An air and signal hose follows a robot's forearm and must be guided at two places. Design the piece from which these guides are made up; two pieces close round the arm at each place.

The forearm is a round aluminium tube, 86 mm across, which must not be drilled. The hose is 30 across and runs parallel to it, 71 from axis to axis. As the elbow bends, the hose has to slide lengthwise through the guide, while the guide itself stays put on the tube. Forces are only the hose's weight and drag.

The fitter has M4 x 20 cap screws and M4 nuts, 7 across flats. Coolant mist and chips are normal. With four pieces on each arm, we need 600 a year.

Both halves can be the same piece, turned over, so there is one part to make and stock. At 600 a year I print it in PA12 powder: no mould to pay for, and the nylon resists coolant and does not scratch the tube.

The tube's bore is 86 mm, and the halves stop 1 mm apart, so the screws squeeze the tube before the halves meet. The hose's bore is 32, which leaves 1 mm all round for sliding.

Three M4 screws close the pair: one beyond the tube, one beyond the hose, and one in the neck between them. The neck screw keeps the clamping force on the tube instead of bending the long piece. A hexagonal pocket there, 7.4 across flats, takes either the nut or the screw's head, so either half may lie on top.

Walls are 7 mm round the tube and 6 round the hose. The clamp is 14 mm wide.

CAD program (FreeCAD, mm):

```python
"""Forearm clamp."""

import math
import FreeCAD as App
import Part
from FreeCAD import Vector

FORE_TUBE = 86
HOSE, HOSE_OFF, CLAMP_W, CLAMP_WALL, CLAMP_GAP, CLAMP_LUG = 30, 28, 14, 7, 1, 11  # HOSE_OFF: from the tube's skin to the hose's middle
NUT_PLAY = 0.4  # across the flats of a printed pocket
HOSE_PLAY = 2  # the hose slides through the forearm's clamps, so that the loop behind the elbow feeds the wrist
CLEAR = {2: 2.4, 3: 3.4, 4: 4.5, 5: 5.5, 6: 6.6, 8: 9, 10: 11}
NUTS = {4: (7, 5), 6: (10, 5.2), 8: (13, 9.2), 10: (16, 11.4), 16: (24, 14.8), 20: (26, 5), 32: (38, 5)}  # across flats, height
Y = Vector(0, 1, 0)


def clamp_screws(tube):
    """Beside the link, in the neck between link and hose, and beside the hose."""
    return [(-tube / 2 - CLAMP_WALL - 4, 0), (tube / 2 + (HOSE_OFF - HOSE / 2) / 2, 0), (tube / 2 + HOSE_OFF + HOSE / 2 + CLAMP_WALL + 4, 0)]


def cylinder(x, r):
    """Across the clamp's whole width."""
    return Part.makeCylinder(r, CLAMP_W, Vector(x, 0, -CLAMP_W / 2))


tube = FORE_TUBE
play = HOSE_PLAY

(near, _), (neck, _), (far, _) = clamp_screws(tube)
left = near - CLAMP_LUG / 2
length = far - near + CLAMP_LUG
seat = (CLAMP_LUG + CLAMP_GAP) / 2

bar = Part.makeBox(length, 2 * seat, CLAMP_W, Vector(left, -seat, -CLAMP_W / 2))
bar = bar.makeFillet(2, [e for e in bar.Edges if abs(e.CenterOfMass.z) < 0.001])
half = bar.multiFuse([cylinder(x, d / 2 + CLAMP_WALL) for x, d in ((0, tube), (tube / 2 + HOSE_OFF, HOSE))])
for x, d in ((0, tube), (tube / 2 + HOSE_OFF, HOSE + play)):
    half = half.cut(cylinder(x, d / 2))
half = half.common(Part.makeBox(length, tube, CLAMP_W, Vector(left, CLAMP_GAP / 2, -CLAMP_W / 2)))
half = half.removeSplitter()

for x in (near, far, neck):
    half = half.cut(Part.makeCylinder(CLEAR[4] / 2, CLAMP_LUG, Vector(x, seat, 0), -Y))
for x in (near, far):
    half = half.cut(Part.makeCylinder(9 / 2, CLAMP_LUG, Vector(x, seat, 0), Y))

# a pocket in the neck takes the screw's head or holds its nut
r = (NUTS[4][0] + NUT_PLAY) / 2 / math.cos(math.radians(30))
corners = [Vector(neck + r * math.sin(math.radians(a)), seat, r * math.cos(math.radians(a))) for a in range(0, 360, 60)]
pocket = Part.Face(Part.makePolygon(corners + corners[:1])).extrude(Y * (tube / 2))
half = half.cut(pocket)

result = half.removeSplitter()
Part.show(result)
```
